A robot arm on a laboratory instrument has a two-part housing, split along its middle plane. This is the right half.

Datum: the middle plane; y rearward from the lift frame's front; z up from the floor of the channel in which the arm slides.
- Channel: 38.6 mm wide.
- Inside: a 3 mm beam on the middle plane, to y = 221.5, z = 39.3. Buffers on it reach 15.9 mm to the right.
- The lift's frame, to y = 45.5, reaches 16.2 mm to the right. It is 80.5 mm high as far as y = 23.4.
- A circuit board in the left half, y = 179 to 214, rises to z = 48.8.
- A fixed flag, reaching 13.2 mm right, enters from below and passes along the arm.
- The drive's pinion does the same. Its teeth reach 16 mm right, at z = 5.9 to 10.9.
- A gripper moves up and down 3.5 mm ahead of the lift's frame.
- Left half: thread-forming 2.9 mm screws at (y, z) = (217.5, 25.3), (53, 34.8), (28.2, 68), driven from the right. Its tongue reaches 0.65 mm past the middle plane.
- A hand may push with 50 N.
- 3,000 a year.

The lift's frame reaches 16.2 mm from the middle and the channel allows 19.3 mm. A 2 mm wall with its outside at 18.5 mm fits between them, with 0.3 mm inside and 0.8 mm outside. The side outline follows the contents: a tower over the lift, a low back, and a hump at the rear for the circuit board.

I mould it in PC-ABS, which is tough enough for hands. It draws sideways with 1° of draft, and the screws' wells lie in the same direction.

Each well is 5.8 mm across and ends in a floor 2.2 mm thick. Two of them stand on the beam, so their screws clamp it between the halves and a hand's push near them goes into metal. Between them the side only hangs from the roof, 40 mm deep with a free lower edge, and 50 N there bend it in by about 7 mm. At some 38 MPa, against a yield of about 50, it springs back, but the pinion's teeth are only 0.5 mm away, and a push over them makes it rub. That is a miss. No thicker wall fits between the teeth and the channel, so the inside must get a strip of stainless steel tape, 0.1 mm thick, where the teeth pass: y = 50 to 197, z = 5 to 12. They then slide on steel and can't dig into the plastic. The push may still stall the drive, which must then find its home again. The third, in the tower, is above the beam and meets the other half's boss directly.

A shallow rebate along the edge takes the tongue and keeps the seam in line. The underside is open for nearly the arm's whole length, so that the flag and the pinion can pass.

The model, in CadQuery:

```python
"""Right shell. x = 0 is the middle plane. Here y runs forward, with the lift frame's front at y = 80.5, and the channel's floor is at z = 117.7."""

import math
import cadquery as cq

SHUT_OFF = 3  # the lean of an edge at which a mould's halves shut on each other
WALL = 2
SPINE_T = 3
ARM_HALF, ARM_BOTTOM, ARM_FRONT, ARM_EDGE, SEAM, TONGUE = 18.5, 118.5, 83, 2.2, 0.2, 0.85
ARM_OPENING, OPENING_REAR, OPENING_FRONT = 15.8, -143.9, 81.5  # the open underside: its half width, and its ends at the seam
ARM_PROFILE = [(ARM_FRONT, ARM_BOTTOM), (ARM_FRONT, 200.5), (47.5, 200.5), (39.3, 160.5), (-84, 160.5), (-90.5, 172), (-142, 172), (-146.5, ARM_BOTTOM)]
SHELL_SCREWS = [(-137, 143, SPINE_T / 2), (27.5, 152.5, SPINE_T / 2), (52.3, 185.7, 0)]  # y, z, and where the bosses end
WELL_D, WELL_FLOOR = 5.8, 2.2


def tan(degrees):
    return math.tan(math.radians(degrees))


def peg(start, d, length, angle=0):
    """A round boss or core pin along x, of diameter d at its start, narrowing by the angle."""
    way = cq.Vector(1, 0, 0)
    if angle:
        return cq.Solid.makeCone(d / 2, d / 2 - length * tan(angle), length, cq.Vector(*start), way)
    return cq.Solid.makeCylinder(d / 2, length, cq.Vector(*start), way)


def arm_profile(inset=0):
    wire = cq.Wire.makePolygon([cq.Vector(y, z, 0) for y, z in ARM_PROFILE], close=True)
    if inset:
        wire = wire.offset2D(-inset, "intersection")[0]
    near = cq.selectors.NearestToPointSelector
    hollow = near((*ARM_PROFILE[3], 0)) + near((*ARM_PROFILE[4], 0))
    return (
        cq.Sketch()
        .face(wire)
        .vertices(-hollow)
        .fillet(3 - inset * 0.9)
        .reset()
        .vertices(hollow)
        .fillet(1.5 + inset)
        .reset()
    )


def shell_body(start, inset=0):
    """Half the arm's outside, or of what lies inset under it, from x = start."""
    return (
        cq.Workplane("YZ", origin=(start, 0, 0))
        .placeSketch(arm_profile(inset))
        .extrude(ARM_HALF - inset - start, taper=1)
        .faces(">X")
        .edges()
        .fillet(max(ARM_EDGE - inset, 0.5))
    )


# The open underside, through which the flag and the pinion reach in. It narrows away from the seam.
underside = (
    cq.Workplane("YZ", origin=(0, (OPENING_REAR + OPENING_FRONT) / 2, ARM_BOTTOM + 1.3 / 2))
    .rect(OPENING_FRONT - OPENING_REAR, 2 * WALL + 1.3)
    .extrude(ARM_OPENING, taper=SHUT_OFF)
)

# rebate for the left shell's tongue
rebate = cq.Workplane("YZ", origin=(SEAM, 0, 0)).placeSketch(arm_profile(0.95)).extrude(TONGUE - SEAM)
room = shell_body(SEAM, WALL).union(rebate)
for y, z, end in SHELL_SCREWS:
    room = room.cut(peg((end, y, z), WELL_D + 2.8, ARM_HALF, -0.6))

y, z, end = SHELL_SCREWS[2]
shell = shell_body(SEAM).cut(room).cut(underside).union(cq.Workplane(obj=peg((end, y, z), WELL_D + 2, SEAM)))
for y, z, end in SHELL_SCREWS:
    shell = shell.cut(peg((end + WELL_FLOOR, y, z), WELL_D, ARM_HALF, -0.6))
    shell = shell.cut(peg((end, y, z), 3.2, WELL_FLOOR))

result = shell
```
